The visible half of a toy dog's right rear leg; the paw pushes the toy along hard floors. Datum: middle of the thigh on the seam with the inner half; x forward, y up, z outward, in mm.

- Seam outline of the inner half: thigh 20 × 26.4 round the datum; knee 16.4 × 19 round (0, -19.4); paw 25.8 long, with a flat sole at y = -36.2.
- Hip ring of the inner half: 6.2 across at (0, 7.9), standing out to z = 3.2. It surrounds a screw head that ends at z = 2.7, and stands on a 7 mm boss that ends at z = 1.
- Locating peg: 3.2 across at (0, -16.6), out to z = 3.2.
- A 2 mm tapping screw comes from inside at (0.3, -29.9) and reaches z = 6.8.
- 8 N fore and aft at the paw.
- No screw may show outside. 200,000 a year in blue.

With no screw allowed outside, one screw at the paw comes from the inner half and the hip has to hold itself. I press the shell over the hip ring: the socket is 6.11 mm for the 6.2 mm ring, a light grip. The socket starts 1.2 mm from the seam and also covers the hip screw.

The peg's socket has 0.15 mm of play. It only stops the halves from turning, and a second tight fit would fight the first.

The shell is blue ABS, injection moulded, with 1.4 mm walls. Thigh, knee and paw are rounded lobes that run into each other, 9.1, 8.8 and 12 mm deep, and all open toward the seam. Sockets and screw boss stand in the same direction, so the mould needs no slides. The sole slopes by 1° for the same reason. The screw bites into a 1.7 mm pilot in a 4 mm boss that meets the other half at the seam.

CAD program (FreeCAD, mm):

```python
"""Rear right outer shell."""

import math
import FreeCAD as App
import Part
from FreeCAD import Vector

DRAFT = 0.7  # degrees, on posts, ribs and bores
LEAN = 0.02  # slope with which every skin leaves its seam
PILOT = 1.7
WELL_FLOOR = 1.2
KEY_Y = (21.3, 24.3)
LEG_Y, LEG_WALL = 24.5, 1.4
BULB = ((0, 0, 0), (10, 13.2, (3, 9.3)), 2.2, 2.2)
KNEE = ((0, -19.4, 0), (8.2, 9.5, (7.6, 9)), 2, 2)
PAW_Y, PAW_L, PAW_UP, PAW_W, PAW_FULL = -35, 12.9, 17.3, 12.2, 2.8
SOLE = -36.2
LEG_HUB = (0, 7.9)
AXLE, AXLE_D = (0.3, -29.9), 4
LEG_PEG = (0, -16.6)
PEG_D = 3.2
PEG_PLAY = 0.15
SOCKET_WALL = 1
HIP_RING_D = 6.2
HIP_RING_GRIP = 0.09
sin, cos, tan = [lambda a, f=f: f(math.radians(a)) for f in (math.sin, math.cos, math.tan)]


def post(at, d, z0, z1, draft=DRAFT):
    """A round boss or bore along z: d at z0, narrowing toward z1 (widening, if draft is negative)."""
    length = z1 - z0
    return Part.makeCone(d / 2, d / 2 - length * tan(draft), length, Vector(at[0], at[1], z0))


def egg(p, centre, radii, plan=2, side=2):
    """Distance of p outside an egg; a radius may be a pair (toward minus, toward plus)."""
    sizes = [r[q > o] if isinstance(r, tuple) else r for q, o, r in zip(p, centre, radii)]
    u, v, w = [abs(q - o) / r + 1e-9 for q, o, r in zip(p, centre, sizes)]
    flat = (u ** plan + v ** plan) ** (1 / plan)
    size = (flat ** side + w ** side) ** (1 / side)
    share = (flat / size) ** (side - 1)
    return (size - 1) / math.hypot(share * (u / flat) ** (plan - 1) / sizes[0], share * (v / flat) ** (plan - 1) / sizes[1], (w / size) ** (side - 1) / sizes[2])


def ring(form, at, reach, rise, spokes, past=0):
    """Where rays from the middle of the seam, rising by that angle, meet the form."""
    points = []
    for k in range(spokes):
        a, b, c = reach[0] * cos(rise) * sin(360 * k / spokes), -reach[1] * cos(rise) * cos(360 * k / spokes), (reach[2] + past) * sin(rise)
        near, far = 0.1, 2.1
        for _ in range(22):
            t = (near + far) / 2
            high = c * t - past
            inside = form((at[0] + a * t, at[1] + b * t, max(high, 0))) + LEAN * high < 0
            near, far = (t, far) if inside else (near, t)
        points.append(Vector(at[0] + a * t, at[1] + b * t, c * t - past))
    return points


def loop(points):
    curve = Part.BSplineCurve()
    curve.interpolate(Points=points, PeriodicFlag=True, Parameters=[float(i) for i in range(len(points) + 1)])
    return Part.Wire([curve.toShape()])


def dome(form, at, reach, rings, spokes, past=0):
    """The half of a form that stands on the seam; it starts past the seam, if it is the room of a shell."""
    rows = [ring(form, at, reach, 88.5 * k / rings, spokes, past) for k in range(rings + 1)]
    crown = sum(p.z for p in rows[-1]) / spokes
    rows[-1] = [Vector(p.x, p.y, crown) for p in rows[-1]]
    return Part.makeLoft([loop(row) for row in rows], True, False, False, 8)


OUTER = 1
HIP_SCREW_SEAT = KEY_Y[1] - LEG_Y + WELL_FLOOR


def leg_skin(inset=0, past=0):
    """Bulb, knee and paw of a right leg on the outer side of the seam."""
    less = lambda radii: tuple(tuple(v - inset for v in r) if isinstance(r, tuple) else r - inset for r in radii)
    lobe = lambda form, at, reach: dome(form, at, reach, 10, 28, past)
    bulb, knee = less(BULB[1]), less(KNEE[1])
    knee = (knee[0], (knee[1], knee[1] - 1.2 * inset), knee[2])  # a web is left across the waist
    paw = less((PAW_L, PAW_W, PAW_UP))

    below = Part.makeBox(300, 300, 150, Vector(-150, -150, 0))
    below.rotate(Vector(0, 0, 0), Vector(1, 0, 0), 90 - 1)
    below.translate(Vector(0, SOLE + inset, 0))

    foot = lobe(lambda p: egg((p[0], p[2], p[1]), (0, 0, PAW_Y), paw, PAW_FULL), (0, PAW_Y + 3), (paw[0], paw[2], paw[1])).cut(below)
    joint = lobe(lambda p: egg(p, KNEE[0], knee), KNEE[0][:2], (knee[0], knee[1][1], knee[2][OUTER]))
    top = lobe(lambda p: egg(p, BULB[0], bulb, BULB[2], BULB[3]), BULB[0][:2], (bulb[0], bulb[1], bulb[2][OUTER]))
    return foot.fuse(joint).removeSplitter().fuse(top).removeSplitter()


def outer_shell():
    # the room inside the shell, less the bosses that stand in it
    room = leg_skin(LEG_WALL, 1)
    for at, bore, mouth_z in ((LEG_PEG, PEG_D + PEG_PLAY, 0), (LEG_HUB, HIP_RING_D - HIP_RING_GRIP, HIP_SCREW_SEAT + 0.2)):
        socket = post(at, bore + 2 * SOCKET_WALL, mouth_z, 11, -DRAFT)
        room = room.cut(socket.cut(post(at, bore, mouth_z, 11)))
    room = room.cut(post(AXLE, AXLE_D, 0, 13, -DRAFT))

    return leg_skin().cut(room).cut(post(AXLE, PILOT, 0, 9))


result = outer_shell()
Part.show(result)
```
